At the end of each drone arm, a housing carries the motor below and an antenna above, and keeps rain off the speed controller between them.

Datum: motor axis at the arm's height, x outboard, z up, mm.

- Arm: a 30 mm collar reaching x −39, with a 3.4 hole underneath at x −48 for a screw that fixes its rotation.
- Clamp cap over the collar: x −53 to −45, M3 screws from above at y ±18.
- Motor base at z −18: pilot 53.5 across and 1 high, M3 threads at radius 31, at 45° to the arm.
- Speed controller: a 62 mm disc at z −14, notched round the motor's screws.
- Antenna jack: 1/4-36 thread, on the axis, for a panel up to 3 thick.
- Light lens: 14 wide, z −13.5 to 17.5, seat at x 35.2.
- Wires come through the arm in a 19 mm way.
- Thrust 64 N up, torque 1.7 N m. 1,600 a year.

I mill a cup from 6061-T6, open downward: 72 mm across, 36 high, with 2 mm walls and a 3 mm roof. The motor base closes it.

Thrust bends the neck with 64 N × 53 mm = 3.4 N m at most. The collar enters a 30 mm bore for 14 mm. The first 8 mm are a half shell under the clamp cap, and the rest is a closed ring. An M3 thread below takes the screw that fixes the rotation.

Four columns inside guide the motor's screws from the top, with their heads sunk 4.5 mm. So the motor comes off from below while the housing stays on its arm. Corners between columns and wall are rounded for the cutter.

The roof has a 6.5 mm hole for the jack, ringed by shallow slots and dimples, 1.6 mm deep. A flat on the outboard side seats the lens round its opening.

The model, in CadQuery:

```python
"""Pod housing."""

import math
import cadquery as cq

PITCH = {2: 0.4, 2.5: 0.45, 3: 0.5, 4: 0.7}
CLEAR = {2: 2.4, 2.5: 2.9, 3: 3.4, 4: 4.5}
WALL = 2
WIRE_WAY = 19
CANT_SCREW_X = -48
POD_D, POD_H, POD_ROOF = 72, 36, 3
NECK_X, NECK_W, CLAMP_L, CLAMP_W = -53, 36, 8, 43
CLAMP_D, CLAMP_END = 30, -39  # takes a 30 mm tube
CLAMP_SCREW_Y = 18
POD_SCREW_R, POD_SCREW_Z = 31, 13.5
LENS_W, LENS_TOP, LENS_FOOT, LENS_SEAT = 14, 17.5, -13.5, 35.2
SMA_HOLE = 6.5


def tan(degrees):
    return math.tan(math.radians(degrees))


def tapped(m, at, depth):
    """A blind thread, with three pitches of the tap drill's hole under it."""
    core, floor = m - PITCH[m], depth + 3 * PITCH[m]
    tip = 0.29 * core
    tip_r = core / 2 - tip * tan(59)
    return (
        cq.Workplane("XZ", origin=at)
        .polyline([
            (0, 0), (m / 2, 0), (m / 2, -depth), (core / 2, -depth),
            (core / 2, -floor), (tip_r, -floor - tip), (0, -floor - tip),
        ])
        .close()
        .revolve(360, (0, 0, 0), (0, 1, 0))
    )


def lens_opening(grow, depth):
    half = LENS_W / 2 + grow
    foot, head = LENS_FOOT - grow, LENS_TOP + grow
    return (
        cq.Workplane("YZ", origin=(LENS_SEAT, 0, 0))
        .polyline([(half - 0.7, foot), (half, head), (-half, head), (0.7 - half, foot)])
        .close()
        .extrude(-depth)
        .edges("|X").edges("<Z").fillet(5 + grow)
        .edges("|X").edges(">Z").fillet(1.7)
    )


r, top = POD_D / 2, POD_H / 2
base = cq.Workplane("XY", origin=(0, 0, -top))

neck_bend = NECK_X + CLAMP_L + 3
half_neck = [(-20, NECK_W / 2), (neck_bend, NECK_W / 2), (NECK_X + CLAMP_L, CLAMP_W / 2), (NECK_X, CLAMP_W / 2)]
neck = (
    base.polyline(half_neck + [(x, -y) for x, y in reversed(half_neck)])
    .close()
    .extrude(POD_H)
    .edges("|Z")
    .filter(lambda e: abs(e.Center().x - neck_bend) < 0.01)
    .fillet(5.5)
)
pod = (
    cq.Workplane("XY", origin=(0, 0, -top))
    .circle(r)
    .extrude(POD_H)
    .union(neck)
    .edges("|Z")
    .filter(lambda e: abs(abs(e.Center().y) - NECK_W / 2) < 0.01 and e.Center().x > -33)
    .fillet(9)
)

screw_posts = (
    cq.Workplane("XY", origin=(0, 0, -top))
    .polarArray(POD_SCREW_R, 45, 360, 4)
    .circle(4.2)
    .extrude(POD_H - POD_ROOF)
)
room = (
    cq.Workplane("XY", origin=(0, 0, -top))
    .circle(r - WALL)
    .extrude(POD_H - POD_ROOF)
    .cut(screw_posts)
    .edges("|Z")
    .filter(lambda e: abs(math.hypot(e.Center().x, e.Center().y) - r + WALL) < 0.01 and abs(e.Center().y) > 1)
    .fillet(5.3)
)
pod = pod.cut(room)

clamp_gap = (
    cq.Workplane("XY")
    .box(CLAMP_L + 0.2, 2 * CLAMP_W, top, centered=(False, True, False))
    .translate((NECK_X, 0, 0))
)
tube = cq.Workplane("YZ", origin=(NECK_X, 0, 0)).circle(CLAMP_D / 2).extrude(CLAMP_END - NECK_X)
wire_way = cq.Workplane("YZ", origin=(CLAMP_END, 0, 0)).circle(WIRE_WAY / 2).extrude(10)
cant_screw = cq.Workplane("XY", origin=(CANT_SCREW_X, 0, 0)).circle(3 / 2).extrude(-top)
pod = pod.cut(clamp_gap).cut(tube).cut(wire_way).cut(cant_screw)
for y in (-CLAMP_SCREW_Y, CLAMP_SCREW_Y):
    pod = pod.cut(tapped(3, (NECK_X + CLAMP_L / 2, y, 0), 8))

pod = (
    pod.faces(">Z")
    .workplane(origin=(0, 0, top))
    .polarArray(POD_SCREW_R, 45, 360, 4)
    .cboreHole(CLEAR[3], 6, top - POD_SCREW_Z)
)
pod = pod.faces(">Z").workplane(origin=(0, 0, top)).pushPoints([(0, 0)]).hole(SMA_HOLE)

# cooling pattern round the antenna
slots = cq.Workplane("XY", origin=(0, 0, top)).polarArray(17.5, 0, 360, 12).slot2D(8, 3.4).extrude(-1.6)
dimples = cq.Workplane("XY", origin=(0, 0, top)).polarArray(25, 0, 360, 18).circle(2).extrude(-1.6)
pod = pod.cut(slots).cut(dimples)

lens_seat = (
    cq.Workplane("XY")
    .box(WALL, 2 * LENS_W, POD_H, centered=(False, True, True))
    .translate((LENS_SEAT, 0, 0))
)
pod = pod.cut(lens_seat).cut(lens_opening(-1.8, 3))

result = pod
```
